- Transfers the thrust of a vertical ball screw to the carriage of a stone saw; the screw raises and lowers the cutting head.
- Datum: the screw's axis, at the top face of the nut's flange.
- The nut's body is 50 mm in diameter and rises from the datum. Its flange, 12 mm thick, lies below and has six 9 mm holes on a 65 mm circle, at 0, 45, 135, 180, 225 and 315 degrees.
- The carriage plate's face is 49.1 mm behind the axis.
- A moving plate passes 46.4 mm in front. Guide parts leave 80 mm free to each side.
- Thrust: 8 kN rated, 16 kN peak, up or down.
- The nut must sit square to the screw and be free to find its place sideways.
- 40 a year, greased, under a cover.

The thrust acts 49.1 mm from the carriage, so this is a short cantilever. I cut it from 19 mm S235 plate, 120 mm wide, and weld it to the carriage. At 16 kN the root sees 16,000 x 49.1 / (120 x 18.55² / 6) = 114 MPa, and half of that at the rated thrust.

The nut's seat has to be square to the screw, and the welds pull the plate askew as they shrink. The lower face is therefore milled after welding, square to the carriage's seats for the guides, which leaves 18.55 mm.

The bore is 52 mm for the 50 mm nut, and six M8 threads take its screws. The flange's 9 mm holes allow 0.5 mm each way, so the nut is tightened where the screw puts it. The front edge stops 4 mm short of the moving plate.

CAD program (OpenSCAD, mm):

```openscad
// Nut bracket. The nut floats in its hole, and is tightened where the screw puts it.
// The origin lies on the screw's axis, 1700 below the brief's datum; z points up, and y to the carriage.

$fn = 96;

T16 = 15.88;
T19 = 19.05;
SKIM = 0.5;  // what the mill takes off a seat
BED = 1.5;
RAIL_GROOVE = 2;
BLOCK_H = 45;
BRIDGE_FACE = 45;
X_PAD_Y = BRIDGE_FACE - T16;
CAR_BACK = X_PAD_Y - BED - BLOCK_H + SKIM;
CAR_FRONT = CAR_BACK - T19;
RISER_T = 53;
SLIDE_BACK = CAR_FRONT + SKIM - RISER_T - BLOCK_H + RAIL_GROOVE;
SCREW_Y = -85;
NUT_Z = 1700;
NUT_D = 50;
NUT_BOLTS = 65;
NUT_BRACKET_HALF = 60;
eps = 0.1;

module block(xs, ys, zs) {
    translate([xs[0], ys[0], zs[0]])
        cube([xs[1] - xs[0], ys[1] - ys[0], zs[1] - zs[0]]);
}

module rod(d, z0, z1) {
    translate([0, 0, z0])
        cylinder(d = d, h = z1 - z0);
}

difference() {
    block([-NUT_BRACKET_HALF, NUT_BRACKET_HALF],
          [SLIDE_BACK - SCREW_Y + 4, CAR_FRONT - SCREW_Y],
          [NUT_Z, NUT_Z + T19 - SKIM]);

    rod(NUT_D + 2, NUT_Z - eps, NUT_Z + T19);

    for (a = [0, 45, 135, 180, 225, 315])
        rotate([0, 0, a])
            translate([NUT_BOLTS / 2, 0, 0])
                rod(8, NUT_Z - eps, NUT_Z + T19);
}
```
